- Closes the side of a greased ball bearing and carries a rubber lip on its inner edge. The lip rubs on a turning 55 mm land.
- Sizes along the axis are from the ball plane.
- Seat in the hardened outer ring: a flat shoulder at 9.7 mm, 73 mm across inside. Outside it is a 76.5 mm recess, with a groove 78 mm across from 9.7 to 11.7.
- The lip needs 2.5 mm of radial room outside the land, and a flat 2.5 mm wide to bond to.
- The ball cage turns up to 9.0 mm; a shield turns from 12.9 mm outward.
- Grease at 1 bar pushes outward with about 180 N. The plate must neither come out nor turn.
- Dust and damp, -10 to 80 °C.
- 100,000 a year.

A hardened ring cannot be crimped, so the plate does the yielding. It is soft DC01 sheet, 0.6 mm thick, blanked and cupped. Its upright rim is 76.3 mm across and passes the recess with 0.1 mm a side. A cone punch then flares it 45 degrees into the groove, the fitted shape.

There the rim bears on the groove's floor and outer wall while the plate's flat sits on the shoulder. It meets that wall 0.3 mm a side outside the recess, which holds it against the grease without a loose ring. The flared edge ends at 11.7 mm, 1.2 clear of the shield.

The bore is 60 mm, which leaves the lip its room. The sheet is phosphated so that rubber bonds to it, and the rim stays free of rubber for flaring.

CAD program (FreeCAD, mm):

```python
"""Seal plate. A steel case on the outer ring's shoulder; flared, its rim bears on the floor and the outer wall of the groove.

z = 0 is the shoulder, 9.7 mm from the ball plane; z runs outward, toward the shield.
"""

import math
import FreeCAD as App
import Part
from FreeCAD import Vector

RECESS_D = 76.5
SEAL_GROOVE_D = 78
SEAL_GROOVE_WIDTH = 2
PLATE_BORE, PLATE_SHEET, PLATE_BEND_R = 60, 0.6, 0.6
RIM_D, RIM_HEIGHT, RIM_FLARE = RECESS_D - 0.2, 2.25, 45  # the plate's rim goes in upright and is flared into the groove


def tan(degrees):
    return math.tan(math.radians(degrees))


flared = True

angle = 90 - RIM_FLARE * flared
across = App.Rotation(Vector(0, -1, 0), angle).multVec(Vector(0, 0, PLATE_SHEET))
edge = Vector(SEAL_GROOVE_D / 2, 0, SEAL_GROOVE_WIDTH - across.z) if flared else Vector(RIM_D / 2, 0, RIM_HEIGHT)
heel = Vector(edge.x - edge.z * tan(90 - angle), 0, 0)

# both bend radii share one centre
outer_r = PLATE_BEND_R + PLATE_SHEET
bend_centre = heel + Vector(-outer_r * tan(angle / 2), 0, outer_r)


def on_bend(radius, degrees):
    return bend_centre + App.Rotation(Vector(0, -1, 0), degrees).multVec(Vector(0, 0, -radius))


outer = [on_bend(outer_r, a) for a in (0, angle / 2, angle)]
inner = [on_bend(PLATE_BEND_R, a) for a in (angle, angle / 2, 0)]
bore_bottom = Vector(PLATE_BORE / 2, 0, 0)
bore_top = Vector(PLATE_BORE / 2, 0, PLATE_SHEET)

section = Part.Wire([
    Part.LineSegment(bore_bottom, outer[0]).toShape(),
    Part.Arc(*outer).toShape(),
    Part.LineSegment(outer[2], edge).toShape(),
    Part.LineSegment(edge, edge + across).toShape(),
    Part.LineSegment(edge + across, inner[0]).toShape(),
    Part.Arc(*inner).toShape(),
    Part.LineSegment(inner[2], bore_top).toShape(),
    Part.LineSegment(bore_top, bore_bottom).toShape(),
])
plate = Part.Face(section).revolve(Vector(0, 0, 0), Vector(0, 0, 1), 360)

result = plate
Part.show(result)
```
